- Anchors a boom strut's bracket inside a mast's sail groove, so that the mast needs no drilling.
- The groove is round, 12.7 mm across, with a 6.35 mm throat and lips 2 mm thick. The slug slides in from the groove's end.
- Outside the lips lies a bracket of 5 mm sheet, 78 mm high, with two holes 40 mm apart on the groove's line, 20 mm either side of the bracket's middle.
- Screws 16 mm long under the head come through bracket and throat.
- It must hold 1.9 kN along the groove.
- Salt water stands in the groove. 1,500 are needed a year.

Only a screw thinner than 6.35 mm passes the throat, so the two cross holes are for M6, 40 mm apart. Of the screw's 16 mm, 5 + 2 mm go through bracket and lip, which leaves 9 mm of thread in the slug, one and a half diameters.

The body is 12 mm aluminium bar, 0.7 mm under the groove so that it slides, and far too wide for the throat. It is anodised against salt.

At 5 Nm each screw pulls about 4.2 kN. Gripping the lips on two faces at a friction of 0.15, the pair holds 2 × 4.2 × 2 × 0.15 = 2.5 kN, against 1.9 kN.

It is 64 mm long, which leaves 12 mm beyond each hole's centre and stays hidden behind the bracket. The ends are chamfered by 1 mm to enter the groove. It is sawn, faced, cross drilled and tapped.

CAD program (CadQuery, mm):

```python
"""Groove slug."""

import cadquery as cq

M6 = 6
MAST_PITCH = 40
SLUG_D = 12
SLUG_L = 64
SLUG_CHAMFER = 1
MAST_HOLES = [-MAST_PITCH / 2, MAST_PITCH / 2]

slug = (
    cq.Workplane("XY")
    .cylinder(SLUG_L, SLUG_D / 2)
    .edges("%CIRCLE")
    .chamfer(SLUG_CHAMFER)
)
holes = (
    cq.Workplane("YZ")
    .pushPoints([(0, z) for z in MAST_HOLES])
    .circle(M6 / 2)
    .extrude(SLUG_D, both=True)
)

result = slug.cut(holes)
```
